- Closes the slot through which fitters gauge the brake gap of a servo motor.
- Seat: flat aluminium, 10 mm wide and 54.5 to 55 mm long. All positions are from its centre.
- In the seat: a slot 24 × 3.2 mm, inside a round-ended recess 30 × 7 mm. A foam pad in the recess is 2 mm thick when free and must be squeezed to 1.4 mm, flush with the seat.
- Two M3 tapped holes, 45 mm apart on the long centre line.
- Along one long side, 5 mm from the centre, a wall rises 2 mm above the seat.
- Hosed down (IP65); the housing reaches about 100 °C.
- Taken off and refitted by hand at brake checks.
- 20,000 a year.

The cover has to press a soft pad to a fixed height, so it should be a stiff flat plate that comes down on metal. I blank it from DC01 steel in a compound die, outline and holes in one stroke, and paint it all over against the hosing.

It measures 54.4 × 9.6 mm, which leaves 0.2 mm to the wall and stays inside the ends of the seat. Beside the 7 mm recess, 1.3 mm of plate rests on the seat along each side, so the screws can't overcrush the foam. At 1.9 mm thick it stays just below the top of the wall. The two holes are 3.4 mm, the usual clearance for M3, and the corners are rounded to 2 mm for the fitter's fingers and the paint.

The model, in CadQuery:

```python
"""Inspection cover."""

import cadquery as cq

CLEAR = {2: 2.4, 2.5: 2.9, 3: 3.4, 4: 4.5, 5: 5.5}
SADDLE_W = 55
LID_W = 9.6
LID_T = 1.9
LID_SCREW_PITCH = 45
LID_M = 3
LID_SCREWS = [(-LID_SCREW_PITCH / 2, 0), (LID_SCREW_PITCH / 2, 0)]

cover = (
    cq.Workplane("XY")
    .rect(SADDLE_W - 0.6, LID_W)
    .extrude(LID_T)
    .edges("|Z")
    .fillet(2)
    .faces(">Z")
    .workplane(origin=(0, 0, LID_T))
    .pushPoints(LID_SCREWS)
    .hole(CLEAR[LID_M])
)

result = cover
```
